This part roofs the battery bay of a small quadcopter and carries its circuit board. Datum: craft centre, z = 0 on four post tops at x, y = ±15.8, y aft. Each post is 4.8 mm wide, with a recess 3.3 x 0.8 mm deep and a pilot for a 1.7 mm screw, whose 7.5 mm washer head also holds the grommet down.

Below, the cell fills x = ±12.5, y = -11 to 32, up to z = -1.5, and slides in from the rear. A 12 x 7 mm adhesive foam pad needs a flat face at y = 15.8. A switch (x = -16.8, top z = -6.4) and a socket (x = 16.8, top z = -5.1) sit loose in open pockets and must stay down.

Above, the board's underside is at z = 2.8. It hangs in four rubber grommets over the posts, bore 3.8 mm, 4.4 mm long when fitted. Two 1.3 mm battery leads cross at y = 27 and get tugged. 100,000 a year.

One moulding can do all these jobs, so it is injection moulded in ABS with a 1 mm plate.

Four sleeves stand on the plate, 3.75 mm across just below their bevelled tips and 4.4 mm high, matching the fitted grommets. The screws pass through 1.9 mm bores and clamp the sleeves hard onto the posts, so tightening can't crush the rubber further. Short spigots of 3.1 mm under the sleeves drop into the recesses and place the cover.

Two blades hang from the sides and end 0.2 mm above the switch and the socket, which shuts both in without screws. On top, three ribs leave gaps of about 1.1 mm for the 1.3 mm leads, so a tug stops there and not at the solder.

Five windows save roughly 0.6 g, and leave a solid strip for the foam pad. The rear edge is bevelled underneath to lead the cell in.

The model, in CadQuery:

```python
"""Battery cover. The board's screws clamp it on the posts through four sleeves, which carry the dampers."""

import math
import cadquery as cq

WALL = 0.9
DRAFT = 0.75
BELLY = 45
CLEARANCE = 1.9
PLAY = 0.2
CELL = (25, 43, 8)
CELL_Y = -11
CELL_END = CELL_Y + CELL[1]
BAY_X = CELL[0] / 2 + 0.5
COVER_Z, COVER_T = 57, 1
CELL_LEAD = 1.3
GRIP_Y = 27
POST = 15.8
SLEEVE_D = 3.8
SLEEVE_PILOT = (3.1, 0.6)
DAMPER_T = 1.8
BOARD = (42, 42, 0.8)
BOARD_Z = COVER_Z + COVER_T + DAMPER_T
BOARD_TOP = BOARD_Z + BOARD[2]
SLEEVE_TOP = BOARD_TOP + DAMPER_T
SIDE_X = 16.8
SWITCH = (4.4, 8.6, 4.7)
CAMERA_SOCKET = (4.4, 7, 6)


def tan(degrees):
    return math.tan(math.radians(degrees))


QUARTERS = [(-1, -1), (1, -1), (1, 1), (-1, 1)]


def bosses(points, d, root, tip, draft):
    """Drafted rounds from their root to their tip, d across at the tip."""
    high = abs(tip - root)
    solid = cq.Solid.makeCone(
        d / 2 + high * tan(draft), d / 2, high, cq.Vector(0, 0, root), cq.Vector(0, 0, tip - root)
    )
    return cq.Workplane().pushPoints(points).eachpoint(lambda loc: solid.moved(loc))


def ribs(points, length, width, root, tip):
    """Drafted blocks from their root to their tip, with the given sizes at the tip."""
    grow = abs(tip - root) * tan(DRAFT)
    solid = (
        cq.Workplane(origin=(0, 0, root))
        .rect(length + 2 * grow, width + 2 * grow)
        .workplane(offset=tip - root)
        .rect(length, width)
        .loft(ruled=True)
        .val()
    )
    return cq.Workplane().pushPoints(points).eachpoint(lambda loc: solid.moved(loc))


FLOOR = BELLY + WALL
POSTS = [(sx * POST, sy * POST) for sx, sy in QUARTERS]

cover = (
    cq.Workplane(origin=(0, CELL_END - 2 - CELL[1] / 2, 0))
    .rect(2 * BAY_X - 2, CELL[1])
    .extrude(COVER_T)
    .edges("|Z")
    .fillet(2)
    .union(cq.Workplane().rect(2 * POST + 0.6, 2 * POST).extrude(COVER_T))
    .union(cq.Workplane().pushPoints([(0, -POST), (0, POST)]).slot2D(2 * POST + 6.6, 6.6).extrude(COVER_T))
    .cut(cq.Workplane().rarray(8.6, 1, 3, 1).rect(7, 23).extrude(COVER_T).edges("|Z").fillet(1.5))
    .cut(cq.Workplane().pushPoints([(-7.4, 24), (7.4, 24)]).rect(6, 8.6).extrude(COVER_T).edges("|Z").fillet(1.5))
)

# lead-in for the cell
cover = cover.cut(
    cq.Workplane("YZ")
    .polyline([(CELL_END - 3.2, 0), (CELL_END - 2, 0), (CELL_END - 2, COVER_T / 2)])
    .close()
    .extrude(BAY_X, both=True)
)

cover = (
    cover.union(bosses(POSTS, SLEEVE_D - 0.05, COVER_T, SLEEVE_TOP - COVER_Z, draft=0.6))
    .union(bosses(POSTS, SLEEVE_PILOT[0], 0, -SLEEVE_PILOT[1], draft=5))
    .faces(">Z")
    .edges()
    .chamfer(0.3)
    .cut(
        cq.Workplane(origin=(0, 0, -SLEEVE_PILOT[1]))
        .pushPoints(POSTS)
        .circle(CLEARANCE / 2)
        .extrude(SLEEVE_TOP - COVER_Z + SLEEVE_PILOT[1])
    )
)

# blades that shut the switch and the camera's socket in their pockets
for side, (*_, high) in ((-1, SWITCH), (1, CAMERA_SOCKET)):
    cover = cover.union(ribs([(side * (SIDE_X - 1.4), 0)], 1, 22, 0, FLOOR + high + PLAY - COVER_Z))

# a comb that pinches the leads from the cell
comb = [(i * (CELL_LEAD + 0.9), GRIP_Y) for i in (-1, 0, 1)]
cover = cover.union(ribs(comb, 1.1, 4, COVER_T, COVER_T + 2.8))

result = cover
```
